Each front corner of a cleaning robot has a small brush that turns at 150 rpm about an upright axis and sweeps dirt inward, and this hub joins its bristles to the gearmotor. Heights are from the floor: the motor's 6 mm shaft, with a flat 2.5 mm from its axis and an M3 thread in its end, comes down to 39 mm out of a housing 44 mm across that ends at 55 mm; twelve nylon tufts, 2.6 mm thick, must leave at 45 degrees downward and sweep a circle of 85 mm radius. The motor gives 0.5 N m in work and up to 1.5 in a jam. Hair, grit and water are everywhere, and brushes wear out: 3,000 hubs a year for new robots alone.

As a wearing part it should be cheap and tough, so it is moulded in PA6, round a brass hexagon for the shaft, and the twelve tuft holes are drilled afterwards.

The hub is a bell with a 45 degree cone. The tufts therefore stand square to its wall, which is 3.9 mm thick, and are glued into holes right through it. The bell's rim is 52 mm across, wider than the motor's housing, and ends 3 mm below it. That shields the shaft from hair and spray. But the bell opens upward: water that drips off the housing's edge, 22 mm from the axis, falls just inside the rim, and without a drain it could stand as high as the bore's mouth. So three 3 mm drain holes, moulded in, run straight down through the bell's floor, 10 mm from the axis, where it is lowest.

Inside, a stem 16 mm across holds the brass hexagon, 10 mm across flats, which takes the shaft in a D-shaped bore over 12 mm. The hexagon's top millimetre stands out of the stem, where the mould holds it. The shaft's end rests on a 3 mm floor, and one M3 screw from below holds the hub.

The bore is why there is brass. At 0.5 N m half of the flat bears about 23 MPa on average, which PA6 stands. A jam at 1.5 N m triples that to nearly 70 MPa, half as much again as the 45 MPa or so at which moist PA6 yields. A flat in the nylon itself would be crushed at once, however soon the motor is cut. Brass bar stands some 200 MPa. The hexagon passes the torque on through six flats, each 5.8 mm wide and 11 mm deep in the nylon: in a jam, half of each bears about 4 MPa on average. Jams should still be cut short.

The model, in build123d, which draws brass and nylon as one solid:

```python
"""Brush hub."""

import math
from build123d import *

TUFTS = 12
TUFT_D = 2.6
HUB_Z = 36
TUFT_ROOT, TUFT_ANGLE = (19.5, 43.5), 45
HEXAGON, HEXAGON_L = 10, 12  # the brass insert: across flats, length
DRAIN_D, DRAIN_R = 3, 10
SUB = Mode.SUBTRACT


def rod(d, start, end, end_d=None):
    """A cylinder or cone between two points."""
    way = Vector(end) - Vector(start)
    if end_d is None:
        return Solid.make_cylinder(d / 2, way.length, Plane(start, z_dir=way))
    return Solid.make_cone(d / 2, end_d / 2, way.length, Plane(start, z_dir=way))


def polar(r, angle, centre=(0, 0)):
    return centre[0] + r * math.cos(math.radians(angle)), centre[1] + r * math.sin(math.radians(angle))


def tuft_axis(angle, along):
    """A point on a tuft's straight part, along from the hub's face."""
    r, z = polar(along, -TUFT_ANGLE, TUFT_ROOT)
    return (*polar(r, angle), z)


holes = True

with BuildPart() as hub:
    with BuildSketch(Plane.XZ):
        Polygon((1.7, HUB_Z), (12, HUB_Z), (26, HUB_Z + 14), (26, HUB_Z + 16), (22.5, HUB_Z + 16), (9.5, HUB_Z + 3), (8.2, HUB_Z + 3), (8, HUB_Z + 14), (1.7, HUB_Z + 14), align=None)
    revolve(axis=Axis.Z)
    with BuildSketch(Plane.XY.offset(HUB_Z + 3)):  # brass, moulded in; its top stands 1 out of the stem
        RegularPolygon(HEXAGON / 2, 6, major_radius=False)
    extrude(amount=HEXAGON_L)
    with BuildSketch(Plane.XY.offset(HUB_Z + 3)):  # 6 mm D-shaft
        Circle(3.02)
        with Locations((4.52, 0)):
            Rectangle(4, 8, mode=SUB)
    extrude(amount=14, mode=SUB)
    add([rod(DRAIN_D, (*polar(DRAIN_R, a), HUB_Z - 1), (*polar(DRAIN_R, a), HUB_Z + 6), DRAIN_D + 0.2) for a in (0, 120, 240)], mode=SUB)  # drains
    if holes:
        add([rod(TUFT_D, tuft_axis(360 * k / TUFTS, 1), tuft_axis(360 * k / TUFTS, -5)) for k in range(TUFTS)], mode=SUB)

result = hub.part
```
